Four of these hold a servo motor's body together, 80,000 a year in all. Each passes through two aluminium housings and screws into an aluminium flange.

Measured from the seat of the head:
- holes of 3.4 mm for 83.5 mm;
- then an M3 thread through 8.5 mm of flange, whose far side lies against the customer's machine, so nothing may come out there.

Round the head there is a pocket 6.4 mm wide and 5.4 mm high. A driver comes from straight behind.

Each must clamp with at least 500 N from 0 to 80 °C; it is fitted at 20 °C. Aluminium grows by 23 millionths per kelvin. Bearing loads add about 100 N to the worst one. The heads stand in damp workshop air.

The clamp changes with temperature, so that case comes first. Tightened with 0.6 N m, an M3 gives 0.6 / (0.2 × 0.003) = 1000 N. Over 83.5 mm, aluminium outgrows steel by 0.055 mm at 80 °C, which adds about 770 N; at 0 °C some 250 N are lost. The hot stress is 1770 / 5.03 = 350 MPa, so 23MnB4 is hardened to class 8.8, with 640 MPa at yield.

The screw is headed from wire, and its thread is rolled on a shank of 2.68 mm, the pitch diameter. That needs no second diameter on the blank.

It is 90 mm long: 6.5 mm stand in the flange, over twice the diameter, and the tip ends 2 mm short of the machine. The thread is 12 mm long, so it can't run out before the head seats. The head is 5.5 mm wide and 3 high with a 2.5 mm hexagon socket. Zinc keeps off rust.

The model, in build123d:

```python
"""Tie screw."""

from build123d import *

TIE_LONG, TIE_THREAD, TIE_SHANK = 90, 12, 2.68  # M3, rolled on a shank of the pitch diameter
CAP_HEADS = {2.5: (4.5, 2.5, 2), 3: (5.5, 3, 2.5)}


def outline(points, plane=Plane.XY):
    """A polygon of (a, b) or (a, b, corner radius)."""
    with BuildSketch() as flat:
        Polygon(*[p[:2] for p in points], align=None)
        for a, b, radius in (p for p in points if len(p) == 3):
            fillet(flat.vertices().sort_by_distance((a, b, 0))[0], radius)
    face = flat.sketch.face()
    return plane * (face if face.normal_at().Z > 0 else -face)


def section(points):
    """Half of a round piece's section, as (radius, z)."""
    return outline(points, Plane.XZ)


head, high, key = CAP_HEADS[3]
r, run_out = TIE_SHANK / 2, TIE_THREAD - TIE_LONG
with BuildPart() as screw:
    revolve(section([(0, -TIE_LONG), (3 / 2, -TIE_LONG), (3 / 2, run_out), (r, run_out), (r, 0, 0.2), (head / 2, 0, 0.2), (head / 2, high, 0.3), (0, high)]), Axis.Z)
    with BuildSketch(Plane.XY.offset(high)):
        RegularPolygon(key / 2, 6, major_radius=False)
    extrude(amount=-0.55 * high, mode=Mode.SUBTRACT)

result = screw.part
```
